A stool's seat is glued up from three boards, with the grain along its length. This is the board on either side. Measure from the seat's centre, at its top surface.

Requirements:
- It joins a centre board 16 mm thick and 465 mm long, along a glue line 37.5 mm from the centreline. That board's ends have a 2 mm top radius and a 7 mm edge above a 30° bevel.
- Two leg tenons, 19.9 mm across, pass through it at 108 mm to either side along the seat and 84 mm across. Per millimetre of depth they move outward 0.203 mm along and 0.125 mm across. Wedges spread them along the grain.
- A batten 45 mm wide lies flat under each tenon, centred 113.3 mm along and reaching 116 mm across.
- The seat's top must hold a flat 400 x 250 mm rectangle, and be no wider than 310 mm.
- 1,300 N downward, anywhere up to 60 mm from the seat's edges. Assume that this board may have to carry it alone.
- Indoor use, against bare legs and clothes.
- 6,000 needed yearly.

I continue the centre board in oak, 16 mm thick, and let the same bevel run all round, so one cutter profile does the whole rim. The board is jointed, glued into the panel, then planed and routed with it.

At its widest it is 102.5 mm, for a seat 280 mm wide. That leaves 46 mm of wood outside each tenon at the top. The bevel takes 15.6 mm off the underside, which stays flat to 124 mm from the centreline, 8 mm beyond the batten's end.

The long side is straight in the middle, then sweeps in on a 400 mm radius to a 30 mm corner. The 400 x 250 mm rectangle still fits, and there are no sharp corners or inside curves.

The two sockets are 20 mm, 0.1 mm over the tenon for glue, and are bored at the legs' lean through batten and board together so that they line up. The worst load lies midway between the battens: 1,300 x 227 / 4 = 74 N m, or roughly 18 MPa. A corner load hangs 37 mm beyond the batten and gives 48 N m.

The model, in CadQuery:

```python
"""Outer seat board. The origin is at the seat's centre, on the underside; the top surface is at z = 16."""

from math import cos, radians, sin, tan
import cadquery as cq

HEIGHT = 450
TRIM = 5  # leg tenons and wedges are made so much too long, and cut flush in the glued stool
DRILL_POINT = 118  # the shoulders of the legs match the step drills
SEAT_L, SEAT_W = 465, 280
SEAT_T = 16
CENTRE_BOARD_W = 75  # the battens are glued to the centre board only; the tenons hold 170 of the width, and both sides move freely beyond them
SWEEP_R, SWEEP_TURN, CORNER_R = 400, 12, 30  # the long sides sweep in toward the corners
TOP_EDGE_R, RIM_R = 2, 4
BEVEL_H, BEVEL_SLOPE = 9, 30  # the rim is cut back underneath
BATTEN_T = 20
TENON_X, TENON_Y = 108, 84  # on the seat's top, where the lean brings the tenons a little inward
RAKE, SPLAY = 11.5, 7  # lean along and across the seat
NECK_D = 22
TENON_D = 20
NECK_IN, NECK_OUT = 12, 3  # the neck is housed in the batten, so the shoulder lies past the greatest bending
SEAT_Z = HEIGHT - SEAT_T
BATTEN_Z = SEAT_Z - BATTEN_T
BEVEL_W = BEVEL_H / tan(radians(BEVEL_SLOPE))
SWEEP_X = SEAT_L / 2 - CORNER_R - (SWEEP_R - CORNER_R) * sin(radians(SWEEP_TURN))
RISE = cos(radians(RAKE)) * cos(radians(SPLAY))  # height gained by each mm of leg
LEG_L = HEIGHT / RISE
BATTEN_AT = BATTEN_Z / RISE
SHOULDER_AT = BATTEN_AT + NECK_IN
FOOT_X = TENON_X + HEIGHT * tan(radians(RAKE))
FOOT_Y = TENON_Y + LEG_L * sin(radians(SPLAY))


def step_length(wide, narrow):
    return (wide - narrow) / 2 / tan(radians(DRILL_POINT / 2))


def spindle(stations):
    """A turning about Z through the stations."""
    return (
        cq.Workplane("XZ")
        .polyline([(0, stations[0][1]), *[(d / 2, z) for d, z in stations], (0, stations[-1][1])])
        .close()
        .revolve(360, (0, 0, 0), (0, 1, 0))
    )


def leg_socket():
    """The stepped bore through batten and seat, along a leg's axis."""
    return spindle([(NECK_D, BATTEN_AT - NECK_OUT), (NECK_D, SHOULDER_AT),
                    (TENON_D, SHOULDER_AT + step_length(NECK_D, TENON_D)), (TENON_D, LEG_L + TRIM)])


y_from = CENTRE_BOARD_W / 2
y_to = SEAT_W

# where the sweep meets the corner, and the corner meets the end
side_y = SEAT_W / 2
bow_x = SWEEP_X + SWEEP_R * sin(radians(SWEEP_TURN))
bow_y = side_y - SWEEP_R * (1 - cos(radians(SWEEP_TURN)))
end_x = SEAT_L / 2
end_y = side_y - SWEEP_R + (SWEEP_R - CORNER_R) * cos(radians(SWEEP_TURN))

board = (
    cq.Workplane("XY")
    .moveTo(-SWEEP_X, side_y)
    .lineTo(SWEEP_X, side_y)
    .tangentArcPoint((bow_x, bow_y), relative=False)
    .tangentArcPoint((end_x, end_y), relative=False)
    .lineTo(end_x, -end_y)
    .tangentArcPoint((bow_x, -bow_y), relative=False)
    .tangentArcPoint((SWEEP_X, -side_y), relative=False)
    .lineTo(-SWEEP_X, -side_y)
    .tangentArcPoint((-bow_x, -bow_y), relative=False)
    .tangentArcPoint((-end_x, -end_y), relative=False)
    .lineTo(-end_x, end_y)
    .tangentArcPoint((-bow_x, bow_y), relative=False)
    .tangentArcPoint((-SWEEP_X, side_y), relative=False)
    .close()
    .extrude(SEAT_T)
)
board = board.faces("<Z").edges().chamfer(BEVEL_H, BEVEL_W)
board = board.edges().filter(lambda e: abs(e.Center().z - BEVEL_H) < 0.01).fillet(RIM_R)
board = board.faces(">Z").edges().fillet(TOP_EDGE_R)

leg_place = (
    cq.Location((FOOT_X, FOOT_Y, -SEAT_Z))
    * cq.Location((0, 0, 0), (0, 1, 0), -RAKE)
    * cq.Location((0, 0, 0), (1, 0, 0), SPLAY)
)
socket = cq.Workplane(obj=leg_socket().val().moved(leg_place))
board = board.cut(socket).cut(socket.mirror("YZ"))

result = board.intersect(
    cq.Workplane("XY")
    .box(2 * SEAT_L, y_to - y_from, SEAT_T, centered=(True, True, False))
    .translate((0, (y_from + y_to) / 2, 0))
)
```
